- Rotating friction member of a servo motor's holding brake, clamped between a fixed plate and an armature by 606 N.
- Must hold at least 16 N m; its friction pair reaches about 0.42 on steel.
- Plate and armature: flat steel, 44 mm bore, 103 outside, 5.2 mm apart face to face with the armature drawn back. The free gap then has to be 0.2 mm within 0.05, without adjustment.
- Hub: 20 straight teeth with 30° flanks, 38 across the roots and 42 over the tips. The disc slides on it.
- Three 8.5 mm spacers stand between the plates on a 93 mm circle.
- Dry, up to 3,000 rpm when released. 20,000 a year.

Torque grows with the track's radius, and the spacers limit it: they reach in to 42.25 mm. An 83 mm disc clears them by 0.75. With a track from 71 to 83 it gives 606 × 2 × 0.42 × 0.0386 = 19.6 N m, at a pressure of 0.42 MPa.

A steel carrier with bonded linings would be stronger, but its glue lines would add to a thickness that has to leave 0.2 mm of gap. So the whole disc is fibre-filled phenolic friction compound, hot-pressed with its spline, and both tracks are faced to 5.0 mm.

Inside the tracks the web stands back 0.3 on each side. Only the tracks touch and need facing, and 4.4 mm is left to bear on the hub's teeth. The spline has 0.2 mm of play, so that the disc slides freely and centres itself between the plates.

CAD program (build123d, mm):

```python
"""Brake disc. One piece of friction compound, so that no glue line lies in the air gap's stack and the spline bears over the web's whole thickness."""

from functools import cache
from math import radians, sin, tan
from build123d import *

DRAFT = 1.5
KEY_ANGLE = 270
DISC_D, DISC_T, TRACK_BORE, DISC_RELIEF = 83, 5, 71, 0.3
SPLINES = 20
SPLINE_R = 20
SPLINE_DEPTH = 2
SPLINE_FLANK = 30
SPLINE_PLAY = 0.2


def lean(length, angle=DRAFT):
    return length * tan(radians(angle))


def outline(points, plane=Plane.XZ):
    """A polygon of (a, b) or (a, b, corner radius); on XZ it is the half section (r, z) of a round piece."""
    with BuildSketch(plane) as s:
        with BuildLine():
            Polyline([p[:2] for p in points], close=True)
        make_face()
        for a, b, r in (p for p in points if len(p) == 3):
            fillet(s.vertices().sort_by_distance((a, b, 0))[0], r)
    return s.sketch


def spline(play=0):
    """The hub's teeth; with play on flanks, tips and roots, the disc's hole."""
    root, tip = SPLINE_R - SPLINE_DEPTH / 2 + play, SPLINE_R + SPLINE_DEPTH / 2 + play
    half = SPLINE_R * sin(radians(90 / SPLINES)) + play / 2
    flank = [(SPLINE_R + k * SPLINE_DEPTH, half - k * lean(SPLINE_DEPTH, SPLINE_FLANK)) for k in (-1, 1)]
    with BuildSketch() as s:
        with PolarLocations(0, SPLINES, KEY_ANGLE):
            Polygon(*[(x, -y) for x, y in flank], *flank[::-1], align=None)
        Circle(root)
        Circle(tip, mode=Mode.INTERSECT)
    return s.sketch


@cache
def disc_blank(stock=0):
    """The web stands back from both friction tracks."""
    r, track, back = DISC_D / 2, TRACK_BORE / 2, DISC_RELIEF
    with BuildPart() as p:
        revolve(outline([
            (0, back), (track - back, back), (track + stock, -stock), (r, -stock),
            (r, DISC_T + stock), (track + stock, DISC_T + stock), (track - back, DISC_T - back), (0, DISC_T - back)]), Axis.Z)
        extrude(spline(SPLINE_PLAY), DISC_T, mode=Mode.SUBTRACT)
    return p.part


with BuildPart() as p:
    add(disc_blank())

result = p.part
```
